The user of a garden machine holds this lever against the handle to keep the motor running. Datum: its pivot axis; angles from the handle tube's direction; depths from the box's joint plane.

It turns on a fixed collar, 31.2 mm in diameter at a depth of 6 mm and 31.5 mm at 15.5 mm, and has room between depths of 1.7 and 15.5 mm. At rest the arm points to 20°, and it swings to 4°; it leaves the box through a slot whose ends stop a 20 mm wide arm at these angles. The hand takes it about 115 mm out, some 45 mm to the other side of the joint plane, and may pull 35 N.

Three lugs of a lock button, 4 mm wide, stand at 80°, 200° and 320°, from radius 14.5 to 18.7. They reach 6 mm deep and withdraw to 1 mm. At 110° a switch roller waits at radius 18.7 and must be pushed out to 21 or more. A return spring, 8 mm in diameter and centred 11.4 mm deep, presses in the tube's direction, 25 mm below the pivot, with up to 37 N; at rest it ends 2.5 mm short of the pivot.

Rain, sun, frost. 60,000 a year.

One moulding does four jobs: handle, lock, cam and spring lever. Flame-retardant PA6-GF30 suits it, since it works beside a mains switch and has to stay stiff.

The hub is a ring of 36.8 mm outside diameter that runs on the collar with about 0.25 mm of clearance. Three notches, 4.3 mm wide, take the lugs. If the user pulls while it is locked, 35 N × 115 mm over three lugs at 17 mm gives 79 N each, about 8 MPa on the ring's wall.

A cam on the ring rises 3.2 mm to a radius of 21.6 mm and is at full height under the roller when the arm reaches 4°. A short tail below the ring takes the spring.

The arm is a channel 20 mm wide and 13 mm deep with 2.5 mm walls, open on one side so the mould can part. Beyond the box it bends across the joint plane to reach the hand. Where it climbs, at 35°, it is only 10.6 mm deep square to its length, and its floor is 2.0 mm thick.

The model, in FreeCAD:

```python
"""Switch lever."""

from math import cos, radians, sin, tan

import FreeCAD as App
import Part
from FreeCAD import Vector

LEVER_ARM = 20
LEVER_W = 20
LUG_WAYS = (80, 200, 320)
CAM_WAY = 110
RING_R = 18.4
RETURN_AT = (-2.5, 25, -11.4)  # where the return spring presses; the 25 counts down from the pivot


def slope(angle):
    return tan(radians(angle))


def polar(r, angle):
    return r * cos(radians(angle)), r * sin(radians(angle))


def inset(before, corner, after, r):
    """The point inside a corner that is r away from both its sides."""
    a, b = (before - corner).normalize(), (after - corner).normalize()
    return corner + (a + b).normalize() * (r / sin(a.getAngle(b) / 2))


def bend(before, corner, after, r):
    """The start, middle and end of the arc of radius r that rounds a corner."""
    a, b = (before - corner).normalize(), (after - corner).normalize()
    run = r / tan(a.getAngle(b) / 2)
    centre = inset(before, corner, after, r)
    middle = centre + (corner - centre).normalize() * r
    return corner + a * run, middle, corner + b * run


def post(d, z0, z1, draft=0):
    """A round post of diameter d at z0, narrowing down toward z1 by draft."""
    h = z0 - z1
    return Part.makeCone(d / 2, d / 2 - h * slope(draft), h, Vector(0, 0, z0), Vector(0, 0, -1))


def rect(x, y, length, width):
    """The corners of a rectangle centred on x, y."""
    dx, dy = length / 2, width / 2
    return [(x - dx, y - dy), (x + dx, y - dy), (x + dx, y + dy), (x - dx, y + dy)]


def drafted(outline, z0, z1, draft):
    """A block with a convex outline at z0, narrowing down toward z1 by draft."""
    n = len(outline)
    step = (z0 - z1) * slope(draft)
    top = [Vector(x, y, z0) for x, y in outline]
    low = [
        inset(top[i - 1], top[i], top[(i + 1) % n], step) + Vector(0, 0, z1 - z0)
        for i in range(n)
    ]
    rings = [top, low] + [[top[i - 1], top[i], low[i], low[i - 1]] for i in range(n)]
    faces = [Part.Face(Part.makePolygon(ring + ring[:1])) for ring in rings]
    return Part.Solid(Part.Shell(faces))


def lug_ways(z0, z1):
    """Slots for the button's three lugs."""
    grow = (z1 - z0) * slope(0.6)
    slot = drafted(rect(17, 0, 6 + 2 * grow, 4.3 + 2 * grow), z1, z0, 0.6)
    return [slot.rotated(Vector(0, 0, 0), Vector(0, 0, 1), way) for way in LUG_WAYS]


def lever_path():
    p0, p1 = Vector(*polar(16, LEVER_ARM), -2), Vector(*polar(96, LEVER_ARM), -2)
    p2, p3 = Vector(70, 98, 46), Vector(60, 109, 49.5)
    a, ab, b = bend(p0, p1, p2, 40)
    c, cd, d = bend(p1, p2, p3, 20)
    return [
        Part.LineSegment(p0, a).toShape(),
        Part.Arc(a, ab, b).toShape(),
        Part.LineSegment(b, c).toShape(),
        Part.Arc(c, cd, d).toShape(),
        Part.LineSegment(d, p3).toShape(),
    ]


def along(path, run):
    """The point and the direction at a given length along the path."""
    i = 0
    while i < len(path) - 1 and run > path[i].Length:
        run -= path[i].Length
        i += 1
    u = path[i].getParameterByLength(min(run, path[i].Length))
    return path[i].valueAt(u), path[i].tangentAt(u)


def lever_arm(w):
    top = Vector(LEVER_W / 2 - w, w, 0)
    corner = Vector(LEVER_W / 2 - 0.5 - w, w - 13, 0)
    start, middle, end = bend(top, corner, Vector(-corner.x, corner.y, 0), 5.5 - w)
    right = [top, start, middle, end]
    outline = right + [Vector(-p.x, p.y, 0) for p in reversed(right)]
    path, wires = lever_path(), []
    length = sum(edge.Length for edge in path)
    for k in range(13):
        at, way = along(path, length * k / 12)
        if k == 12:
            at = at + way * w
        side = Vector(-way.y, way.x, 0).normalize()
        p = [at + side * q.x + Vector(0, 0, q.y) for q in outline]
        section = [
            Part.LineSegment(p[0], p[1]),
            Part.Arc(p[1], p[2], p[3]),
            Part.LineSegment(p[3], p[4]),
            Part.Arc(p[4], p[5], p[6]),
            Part.LineSegment(p[6], p[7]),
            Part.LineSegment(p[7], p[0]),
        ]
        wires.append(Part.Wire([curve.toShape() for curve in section]))
    return Part.makeLoft(wires, True, False, False, 8)


collar = Part.Face(
    Part.makePolygon(
        [
            Vector(46, LEVER_W / 2 + 1.2, -2),
            Vector(46, LEVER_W / 2 + 0.8, -16.2),
            Vector(46, -LEVER_W / 2 - 0.8, -16.2),
            Vector(46, -LEVER_W / 2 - 1.2, -2),
            Vector(46, LEVER_W / 2 + 1.2, -2),
        ]
    )
).extrude(Vector(10, 0, 0))
low_edges = [e for e in collar.Edges if e.BoundBox.ZMax < -16 and e.BoundBox.XLength > 5]
collar = collar.makeFillet(6, low_edges)
collar = collar.rotated(Vector(0, 0, 0), Vector(0, 0, 1), LEVER_ARM)

# hub, cam and tail
hub = post(2 * RING_R, -2, -15, 0.7)
cam = drafted(
    [
        polar(17, CAM_WAY),
        polar(RING_R - 0.1, CAM_WAY + 2.5),
        polar(RING_R + 3.2, CAM_WAY + 13),
        polar(RING_R + 3.2, CAM_WAY + 23),
        polar(17, CAM_WAY + 30),
    ],
    -2,
    -15,
    0.7,
)
tail_grow = (-2 - RETURN_AT[2]) * slope(0.7)
tail = drafted(
    rect(
        (RETURN_AT[0] + 1.5) / 2,
        -24,
        1.5 - RETURN_AT[0] + 2 * tail_grow,
        14 + 2 * tail_grow,
    ),
    -2,
    -15,
    0.7,
)

lock_notches = lug_ways(-6.6, 0)

result = (
    lever_arm(0)
    .fuse(collar)
    .fuse(hub)
    .fuse(cam)
    .fuse(tail)
    .removeSplitter()
    .cut(lever_arm(2.5).cut(post(2 * RING_R + 0.2, 0, -16, -0.6)))
    .cut(post(31.6, -2, -16, -0.8))
    .cut(lock_notches)
    .removeSplitter()
)
Part.show(result)
```
